Round cover for the service openings in a robot's link arm.
- Two openings, about 204 and 217 mm across, both closed by the same cover.
- Seats: flat, each with four M5 threads on a 234 mm circle, for M5 x 12 screws, set with thread locker like the robot's other cap screws. One seat lies in a recess 251 mm across at its floor and 7 mm deep at its edge, left as cast. The arm's face bulges by 4 mm over that width, and the cover should continue it. The other seat lies in a milled recess, 252 mm across and 4 mm deep.
- Behind the covers are screw heads and oil plugs, none of which reaches past the seat. The covers hold no oil and carry no load beyond a knock or a hand.
- Visible from the aisle, in the robot's orange.
- Taken off for service and put back many times.
- 1,600 a year.

At 1,600 a year, with one shape for both openings, a mould pays. ABS takes knocks and comes out of it in the robot's colour, so there is no painting.

The cover is a shallow dome, 250 mm across with a 3 mm wall. A 7 mm rim and a 4 mm crown make it 11 mm high and continue the arm's bulging face. The crown stiffens the wide middle without ribs that would show as sink marks.

Four 14 mm bosses inside the rim take the screws. Each head sits on 3 mm of plastic, which leaves 9 mm of an M5 x 12 for the thread; the head then stands about 0.5 mm proud of the dome. Thread locker makes ABS crack where a screw presses on it, so these screws have a nylon patch on the thread instead, and go in dry. The patch wears out after about five refits, so a screw that turns in without drag must be replaced.

A recess of 252 mm leaves just 1 mm round the rim, so a gate stub there could jam. The gate therefore lies on a small flat, 0.6 mm inside the circle, where what is left of it clears both the recess and the seat.

Left as cast, the 251 mm recess is too tight. An iron casting of this size strays by 1 mm or more from its machined threads, and the cover would have only 0.5 mm round its rim and 0.25 mm round its screws. A smaller cover would go in, but leave an uneven gap in plain view. The arm's designer is therefore asked for 4 mm of stock on the recess's floor and side, and to have the recess milled to its full 7 mm together with its threads, 252 mm across like the other one. The cover is drawn for that, with 1 mm round its rim in both. The mould is ordered only once the arm's designer agrees.

The model, in FreeCAD:

```python
"""Joint cover."""

import math
import FreeCAD as App
import Part
from FreeCAD import Vector

DRAFT = 2
RIDGE_DRAFT = 1.1
CLEARANCE = {3: 3.4, 4: 4.5, 5: 5.5, 6: 6.6, 8: 9, 10: 11, 12: 13.5, 16: 17.5, 20: 22, 24: 26}
COVER_D = 250
COVER_WALL = 3
COVER_RIM = 7
COVER_CROWN = 4
COVER_SCREW_CIRCLE = 234
Z = Vector(0, 0, 1)
SLOPE = math.tan(math.radians(DRAFT))


def roof(x, reach=40):
    """All that lies beyond a cast face which runs along the pull and falls away by the draft on both sides of the parting."""
    fall = reach * math.tan(math.radians(RIDGE_DRAFT))
    corners = [(0, 0), (-fall, -reach), (reach, -reach), (reach, reach), (-fall, reach), (0, 0)]
    wire = Part.makePolygon([Vector(x + out, -reach, z) for out, z in corners])
    return Part.Face(wire).extrude(Vector(0, 2 * reach, 0))


def circle_of(shape, count, first=0):
    return [shape.rotated(Vector(0, 0, 0), Z, first + 360 * k / count) for k in range(count)]


COVER_BOSS_D, COVER_SEAT = 14, 3  # the screws have a nylon patch, as thread locker cracks ABS
COVER_GATE_FLAT = 0.6  # on the rim: what is left of the gate stays inside the cover's circle, and off its seat


def cover_dome(inset=0):
    r = COVER_D / 2
    radius = (r ** 2 + COVER_CROWN ** 2) / 2 / COVER_CROWN
    top = COVER_RIM + COVER_CROWN - inset

    def crown(x):
        return Vector(x, 0, top - radius + math.sqrt(radius ** 2 - x ** 2))

    edge = r - inset - SLOPE * COVER_RIM
    rim = crown(edge)
    apex = Vector(0, 0, top)
    lines = Part.makePolygon([apex, Vector(0, 0, 0), Vector(r - inset, 0, 0), rim])
    arc = Part.Arc(rim, crown(edge / 2), apex).toShape()
    profile = Part.Face(Part.Wire(lines.Edges + [arc]))
    return profile.revolve(Vector(0, 0, 0), Z, 360)


def cover_bosses():
    spot = Vector(COVER_SCREW_CIRCLE / 2, 0, 0)
    boss = Part.makeCone(COVER_BOSS_D / 2 - 0.2, COVER_BOSS_D / 2, COVER_RIM - 1, spot)
    return circle_of(boss, 4, 45)


def cover_screw_holes():
    spot = Vector(COVER_SCREW_CIRCLE / 2, 0, 0)
    hole = Part.makeCylinder(CLEARANCE[5] / 2, COVER_SEAT, spot)
    head = Part.makeCone(4.7, 5, 20 - COVER_SEAT, spot + Z * COVER_SEAT)
    return circle_of(hole, 4, 45) + circle_of(head, 4, 45)


part = cover_dome().cut(roof(COVER_D / 2 - COVER_GATE_FLAT))
# the seam of the cavity lies under a boss
part = part.cut(cover_dome(COVER_WALL).rotated(Vector(0, 0, 0), Z, 45))
part = part.multiFuse(cover_bosses()).removeSplitter()
for tool in cover_screw_holes():
    part = part.cut(tool)

result = part
Part.show(result)
```
